This liner holds a prosthetic forearm on one wearer's limb, day-long, against skin and sweat. 120 a year, each different.

Datum: wrist axis at the hand's base; X thumb, Y fingertips, Z palm.

- Limb: cast supplied; ends at Y -115.
- Load: 152 N pull toward the hand, held above the elbow.
- Shell: 3 mm wall. Outside girths, as little-finger side/thumb side/Z range: (-34.8,-165)/(60,-147)/-25.8..57; (-20,-258)/(82.5,-229)/-25.5..68. Its skin runs on toward (94,-262,31) (82,-263,50) (73.5,-277,59) (72,-304,61) (67,-334,55) (54.5,-362,42) (38,-375,25) (56,-369,8) (85,-363,0) (114,-349,-5) (122,-319,-3) (109,-281,12), but is cut off 6 mm short of these points, 11 mm on the far wing.
- Fittings stand square to the shell, depths from its outside.
- Four sleeve nuts, 6 mm, flange 14 x 0.8 mm at 5.7 mm depth: (65,-246,56) (14,-326,42) (88,-259,1) (35,-337,-9).
- Two electrodes, 27 x 18 x 9.5 mm, 3 mm end pegs 7 mm long; backs 5.1 mm deep, centres 5 mm handward of (6,-266,56) (46,-236,-22), turned 17°.
- Donning tube, 20 mm outside, 15 mm bore, ending 17.2 mm deep: (45,-117,29).
- Must pass the shell's mouth.

The socket must fold through the shell's mouth and then lie on skin all day, so it is skin-grade silicone of 70 Shore A. Every limb differs, so metal tools are out: the paste is laid on the wearer's cast and cured cold.

The wall is 2.2 mm. Near the rim it follows the shell with a 0.5 mm gap; further in it leaves room for electrodes and leads. The brim rolls out over the shell's edge, 7 mm broad and up to 13 mm on the far wing, so no edge meets the arm.

Each electrode sits in a collar with a 26.4 x 17.4 mm opening. Stretched 0.3 mm a side, it keeps sweat out of the shell. The pegs end in blind lugs for the same reason.

Raised pads surround the nut flanges and leave them 0.6 mm below the surface. The spout's 19.5 mm bore grips 5 mm of the 20 mm tube.

CAD program (CadQuery, mm):

```python
"""Inner socket. It is folded to go into the shell, and stretches to meet its screws."""

import math
import cadquery as cq

RING_BAND = -7.5
FOREARM_GIRTHS = [  # little-finger side (x, y), thumb side (x, y), z0, z1
    ((-24.4, RING_BAND), (24.4, RING_BAND), -24.4, 24.4),
    ((-24, -30), (26.8, -28), -24.6, 26),
    ((-26, -62), (32, -55), -25, 32),
    ((-31.3, -112), (45, -98), -25.5, 45),
    ((-34.8, -165), (60, -147), -25.8, 57),
    ((-31.6, -213), (72.5, -192), -25.8, 65),
    ((-20, -258), (82.5, -229), -25.5, 68),
]
ELBOW_GIRTHS = [
    [(86, -242, 24), (77, -243, 46), (61, -251, 61), (42, -268, 67), (20, -285, 61), (1, -297, 45),
     (-6.5, -300, 22), (1, -299, -1), (23, -294, -18), (52, -283, -23.5), (71, -262, -18), (83, -249, 0)],
    [(88, -249, 27), (77.5, -250, 47), (65, -262, 59.5), (55, -286, 64), (40, -311, 59), (21, -331, 44),
     (10, -337, 24), (21, -338, 1), (52, -335, -17), (85, -322, -20.5), (95, -293, -15), (91, -264, 3)],
    # The far wing rolls inward above the condyle, on which the arm hangs, and flares out again
    [(90, -255, 29), (79, -257, 48), (69.5, -270, 58), (64.5, -296, 61), (57, -325, 55), (43, -349, 42),
     (31, -360, 25), (45, -359, 9), (69, -351, 1), (101, -338, -4), (110, -309, -1), (100, -274, 11)],
    [(94, -262, 31), (82, -263, 50), (73.5, -277, 59), (72, -304, 61), (67, -334, 55), (54.5, -362, 42),
     (38, -375, 25), (56, -369, 8), (85, -363, 0), (114, -349, -5), (122, -319, -3), (109, -281, 12)],
]
SHELL_WALL, SOCKET_WALL, SOCKET_GAP, BRIM_LENGTH = 3, 2.2, 0.5, 1.7  # the brim's roll is so many radii long
BRIM_RADII = (*13 * [3.5], 3.8, 4.6, 5.6, 6.4, 6.6, 6.6, 6.2, 5.6, 5, 4.4, 3.8)
SOCKET_GIRTHS = [  # round the residual limb
    ((2, -114), (12, -112), 7, 17),
    ((-8, -120), (23, -114), -3, 27),
    ((-15, -137), (32, -128), -10, 34),
]
SOCKET_ROOM = ((0.56, 8.5), (0.67, 7.6), (0.77, 7), (0.81, 3), (0.845, 0.2), (0.875, 0))  # shares of the shell's length, and the room left there for electrodes and leads
SOCKET_SCREWS = [(65, -246, 56), (14, -326, 42), (88, -259, 1), (35, -337, -9)]
NUT_SEAT = -5.7
NUT_SQUEEZE = 0.3
SLEEVE_NUT_D = 6
SLEEVE_NUT_FLANGE = 14
SLEEVE_NUT_T = 0.8
EYELETS = [(6, -266, 56), (46, -236, -22)]
ELECTRODE, PEG_Z, PEG_L, GAIN_OFFSET = (27, 18, 9.5), -4, 7, 5
PEG_ROOM = ELECTRODE[0] + 2 * PEG_L + 1
COLLAR_T, COLLAR_Z, COLLAR_GRIP, LUG_Z = 2, (-8.4, -3), 0.3, (-7.2, -1.2)  # the socket's collar is stretched round each electrode, and keeps sweat out of the shell
GASKET_GAP = 2.1
PORT_AT = (-5, -158, 53)
TUBE_AT = (45, -117, 29)
TUBE_BORE = 15
TUBE_SINK = -5.2
TUBE_L = 12
SPOUT_D = 24
SPOUT_L = 5
SPOUT_BORE = 19.5


def ring(points):
    edge = cq.Edge.makeSpline([cq.Vector(p) for p in points], periodic=True, parameters=list(range(len(points) + 1)))
    return cq.Wire.assembleEdges([edge])


def oval(left, right, z0, z1):
    left, right = cq.Vector(left), cq.Vector(right)
    middle, half = (left + right) * 0.5 + cq.Vector(0, 0, (z0 + z1) / 2), (right - left) * 0.5
    return [middle + half * math.cos(k * math.pi / 6) + cq.Vector(0, 0, (z1 - z0) / 2) * math.sin(k * math.pi / 6) for k in range(12)]


def skin(rings, ruled=False):
    """The lofted faces through the rings, without flat ends."""
    loft = cq.Solid.makeLoft([ring(points) for points in rings], ruled)
    return [face for face in loft.Faces() if face.geomType() != "PLANE"]


def lines_through(girths):
    """Twenty-four lines along the limb, through its girths."""
    curves = [(ring(points).Edges()[0], len(points)) for points in girths]
    return [cq.Edge.makeSpline([curve.positionAt(k * count / 24, mode="parameter") for curve, count in curves]) for k in range(24)]


limb_lines = lines_through([*(oval(*g) for g in FOREARM_GIRTHS), *ELBOW_GIRTHS])


def sunk(lines, shares, depths):
    """A ring through a share of each line's length, at a depth under the skin."""
    points = [line.positionAt(s) for line, s in zip(lines, shares)]
    return [p - (points[(k + 1) % 24] - points[k - 1]).cross(lines[k].tangentAt(shares[k])).normalized() * depths[k] for k, p in enumerate(points)]


def limb_ring(share, depth):
    """A ring at a share of the way from the wrist to the shell's trim line, where the brim's roll begins."""
    return sunk(limb_lines, [share * (1 - BRIM_LENGTH * r / line.Length()) for line, r in zip(limb_lines, BRIM_RADII)], 24 * [depth])


def closing_up(count):
    """Shares from 0 to 1, closer together toward the elbow."""
    return [k / count * (1.5 - k / count / 2) for k in range(count + 1)]


shell_rings = [limb_ring(share, 0) for share in closing_up(28)]
shell_rings[0] = [cq.Vector(p.x, RING_BAND, p.z) for p in shell_rings[0]]
shell_skin = skin(shell_rings)[0]
outward = math.copysign(1, shell_skin.normalAt(cq.Vector(PORT_AT)).z)


def shell_distance(point):
    return shell_skin.distance(cq.Vertex.makeVertex(*point.toTuple()))


def on_shell(near, turn=11):
    """A fitting's place on the shell: Z out of it, X toward the hand."""
    near = cq.Vector(near)
    normal = shell_skin.normalAt(near) * outward
    gap = shell_distance(near)
    point = min((near + normal * gap, near - normal * gap), key=shell_distance)
    toward = cq.Vector(-math.sin(math.radians(turn)), math.cos(math.radians(turn)), 0)
    return cq.Location(cq.Plane(point, toward - normal * normal.dot(toward), normal))


def near_brim(share, wall):
    return limb_ring(share, SHELL_WALL + SOCKET_GAP + wall)


# The socket follows the shell near the brim, and leaves room for electrodes and leads further in.
socket_lines = lines_through([*(oval(*g) for g in SOCKET_GIRTHS), *(near_brim(*room) for room in SOCKET_ROOM), *(near_brim(0.9 + 0.02 * k, 0) for k in range(6))])


def socket_rings(wall):
    end = [line.positionAt(0) for line in socket_lines]
    floor = (end[0] - end[12]).cross(cq.Vector(0, 0, 1)).normalized() * wall
    return [[p + floor for p in end], *(sunk(socket_lines, 24 * [share], 24 * [wall]) for share in closing_up(28)[1:-1]), near_brim(1, wall)]


def brim_rings(wall):
    """The brim rolls out over the shell's edge, broadly on the far wing."""
    depth, rings = SHELL_WALL + SOCKET_GAP + wall, []
    radii = [r + wall - SOCKET_WALL for r in BRIM_RADII]
    for t in map(math.radians, range(0, 161, 10)):
        shares = [1 - BRIM_LENGTH * (full - r * math.sin(t)) / line.Length() for line, full, r in zip(limb_lines, BRIM_RADII, radii)]
        rings.append(sunk(limb_lines, shares, [depth - r * (1 - math.cos(t)) for r in radii]))
    return rings


def plug(d, z0, z1):
    return cq.Workplane("XY", origin=(0, 0, z0)).circle(d / 2).extrude(z1 - z0)


def rounded_block(length, width, radius, z0, z1):
    return (
        cq.Workplane("XY", origin=(0, 0, z0))
        .rect(length, width)
        .extrude(z1 - z0)
        .edges("|Z")
        .fillet(radius)
    )


length, width, height = ELECTRODE
screw_places = [on_shell(at) for at in SOCKET_SCREWS]
# Each electrode's gain adjuster lies under an eyelet.
electrode_places = [on_shell(at, 17) * cq.Location(cq.Vector(GAIN_OFFSET, 0, -SHELL_WALL - GASKET_GAP)) for at in EYELETS]
tube_place = on_shell(TUBE_AT) * cq.Location(cq.Vector(0, 0, TUBE_SINK))

# The socket with its pads, collars and spout, before their holes
outside, inside = socket_rings(0), socket_rings(SOCKET_WALL)
under, over = brim_rings(0), brim_rings(SOCKET_WALL)
faces = [
    *skin(outside),
    *skin(under),
    *skin([under[-1], over[-1]], True),
    *skin(over),
    *skin(inside),
    cq.Face.makeFromWires(ring(outside[0])),
    cq.Face.makeFromWires(ring(inside[0])),
]
socket = cq.Workplane(obj=cq.Solid.makeSolid(cq.Shell.makeShell(faces)).fix())

pad = cq.Solid.makeCone(SLEEVE_NUT_FLANGE / 2 + 1, SLEEVE_NUT_FLANGE / 2 + 2.4, 1.9)
for place in screw_places:
    socket = socket.union(cq.Workplane(obj=pad.moved(place * cq.Location(cq.Vector(0, 0, NUT_SEAT - SLEEVE_NUT_T - 0.6)))))

# each electrode is buttoned into a tight collar, with its rubber pegs in two blind lugs
collar = rounded_block(length + 2 * COLLAR_T, width + 2 * COLLAR_T, 6, *COLLAR_Z).union(
    rounded_block(PEG_ROOM + 3, 9, 2, *LUG_Z)
)
for place in electrode_places:
    socket = socket.union(cq.Workplane(obj=collar.val().moved(place)))

# The spout is cut off flush within the socket's wall
spout = plug(SPOUT_D, -TUBE_L - 18, SPOUT_L - TUBE_L).val().moved(tube_place)
root = cq.Vertex.makeVertex(*(tube_place * cq.Location(cq.Vector(0, 0, SPOUT_L - TUBE_L))).toTuple()[0])
pieces = spout.split(skin(socket_rings(SOCKET_WALL / 2))[0]).Solids()
socket = socket.union(cq.Workplane(obj=min(pieces, key=lambda piece: piece.distance(root))))

# The rooms for the four sleeve nuts and the two electrodes
nut = plug(SLEEVE_NUT_FLANGE + 0.4, NUT_SEAT - 4, NUT_SEAT - NUT_SQUEEZE).union(plug(SLEEVE_NUT_D, NUT_SEAT - 1, 0))
for place in screw_places:
    socket = socket.cut(cq.Workplane(obj=nut.val().moved(place)))

# The room that the socket leaves an electrode and its pegs
electrode = rounded_block(
    length - 2 * COLLAR_GRIP, width - 2 * COLLAR_GRIP, 4 - COLLAR_GRIP, -height - 3, 0
).union(cq.Workplane("YZ", origin=(-PEG_ROOM / 2, 0, PEG_Z)).circle(3.04 / 2).extrude(PEG_ROOM))
for place in electrode_places:
    socket = socket.cut(cq.Workplane(obj=electrode.val().moved(place)))

spout_bore = plug(SPOUT_BORE, -TUBE_L - 0.5, 0).union(plug(TUBE_BORE, -TUBE_L - 16, 0))
socket = socket.cut(cq.Workplane(obj=spout_bore.val().moved(tube_place)))

result = socket
```
